Inside a diving lamp, this part gathers an LED's light and also passes a spring's 30 N to the LED's board, to press it on its heat path. The board is 20 mm across in a 20.2 mm bore. With its upper face as datum, the emitter's clear dome is 4.4 mm wide and 2.9 mm high in the middle; live solder pads and wires lie 4.3 mm to each side; the window is 7.4 mm up. The spring is a ring of 20 mm outside and 17.6 mm inside diameter, 3 mm high when fitted under the window. A year's need is 300.

The part must shine, stand heat and carry force, and a plain ring section does all three. I turn it from aluminium 6061 and polish the cone; bare metal is mirror enough in a dry lamp.

It touches the board only with a rim 1 mm wide at the very edge. On 60 mm² the 30 N makes 0.5 MPa. Inside the rim the underside is relieved by 1.6 mm, so metal stays off the live pads and their wires.

The throat is 8 mm wide, 1.8 mm clear of the emitter's dome all round, and the cone opens to 16.2 mm. The spring bears on a shoulder at 4.4 mm, which gives it exactly its 3 mm. A thin nose inside the spring carries the cone on to 6.7 mm, 0.7 mm short of the window, so the spring alone sets the force.

The part in CadQuery (millimetres):

```python
"""Upper reflector."""

import cadquery as cq


class Lamp:
    def __init__(self, led_d, led_seat):
        self.led_d = led_d
        self.led_seat = led_seat


UPPER_LAMP = Lamp(led_d=20, led_seat=10)
WINDOW_SUNK = 1
LED_T = 1.6
LED_SPRING_FITTED = 3
LED_SPRING_W = 1.2
REFLECTOR_GAP = 0.7
REFLECTOR_RIM = 1
REFLECTOR_RELIEF = 1.6
REFLECTOR_THROAT = 8


def reflector_shoulder(lamp):
    """Where the spring bears, from the LED's board."""
    return lamp.led_seat - LED_T - WINDOW_SUNK - LED_SPRING_FITTED


def reflector_height(lamp):
    return reflector_shoulder(lamp) + LED_SPRING_FITTED - REFLECTOR_GAP


lamp = UPPER_LAMP

rim, throat, shoulder, top = lamp.led_d / 2, REFLECTOR_THROAT / 2, reflector_shoulder(lamp), reflector_height(lamp)
foot, nose = rim - REFLECTOR_RIM, rim - LED_SPRING_W - 0.1
cone = (
    cq.Workplane("XZ")
    .polyline([
        (foot, REFLECTOR_RELIEF),
        (foot, 0),
        (rim, 0),
        (rim, shoulder),
        (nose, shoulder),
        (nose, top),
        (nose - 0.6, top),
        (throat, REFLECTOR_RELIEF + 0.6),
        (throat, REFLECTOR_RELIEF),
    ])
    .close()
    .revolve(360, (0, 0, 0), (0, 1, 0))
)

result = cone
```
